- Forms the raised rim of a small tone hole in a flute, on which a soft pad closes airtight.
- Sizes from the tube's centreline: bore radius 9.5 mm, outside radius 9.9 mm, and the pad's seating plane at 11.2 mm.
- The tone hole must be 7.5 mm across. Nothing may stand into the tube's bore.
- The tube is nickel silver with a wall of 0.4 mm. Its hole can be milled to suit the part, but its wall can't be formed.
- The pad is 12 mm across, of felt in thin skin, which a sharp or very narrow edge would cut.
- Load: the pad's light pressure, and a finger's press through it.
- Breath condenses here.
- Three per flute, so 3,000 a year.

Since the wall can't be drawn up into a collar, the rim is a separate sleeve let into the tube. It is turned from nickel silver and soft-soldered, so the tube isn't softened.

The bore is 7.5 mm and the wall 0.5 mm, which gives the pad a land 0.5 mm wide. The sleeve goes right through the tube's wall, and its foot is cut to the 19 mm bore so that it ends flush with it. The thin points that this leaves at the two sides are trimmed off.

Outside, a bead 1.3 mm high stands out by 0.25 mm. Its lower edge lands on the crown of the tube, 9.9 mm from the centreline, and so sets the rim at 11.2 mm without a gauge. The rim can then be levelled in place to take out the last error. Left plain, the land's inner edge would be a square corner with no radius, which can cut the pad's skin. So once the rim is levelled, both edges of the land are rounded to a radius of 0.1 mm, which leaves some 0.35 mm of it flat.

The part in CadQuery (millimetres):

```python
"""Small chimney. It goes through the wall, and its foot is flush with the bore."""

from math import sqrt
import cadquery as cq

BORE = 19
TUBE_D = 19.8
TUBE_R = TUBE_D / 2
RIM, CHIMNEY_WALL, RIM_BEAD = 11.2, 0.5, 0.25  # chimneys are let into the tube and soldered instead of drawn
BEAD_H = RIM - TUBE_R  # the bead lands on the crown of the tube, and so sets the height of the rim
LAND_EDGE = 0.1  # radius on both edges of the land, rounded after levelling to spare the pad's skin
SMALL = 7.5
LARGE = 14.5


def cheek(ball, hole):
    """Height above the centreline at which a round bore, "ball" across, is "hole" wide."""
    return sqrt(ball ** 2 - hole ** 2) / 2


bore = SMALL

inner, outer = bore / 2, bore / 2 + CHIMNEY_WALL
foot = cheek(BORE, 2 * outer - 0.3)

drilled = cq.Workplane("YZ").circle(BORE / 2).extrude(LARGE, both=True)

result = (
    cq.Workplane("XZ")
    .moveTo(outer, RIM - BEAD_H)
    .threePointArc((outer + RIM_BEAD, RIM - BEAD_H / 2), (outer, RIM))
    .lineTo(inner, RIM)
    .lineTo(inner, foot)
    .lineTo(outer, foot)
    .close()
    .revolve(360, (0, 0, 0), (0, 1, 0))
    .cut(drilled)
    .faces(">Z")
    .edges()
    .fillet(LAND_EDGE)
)
```
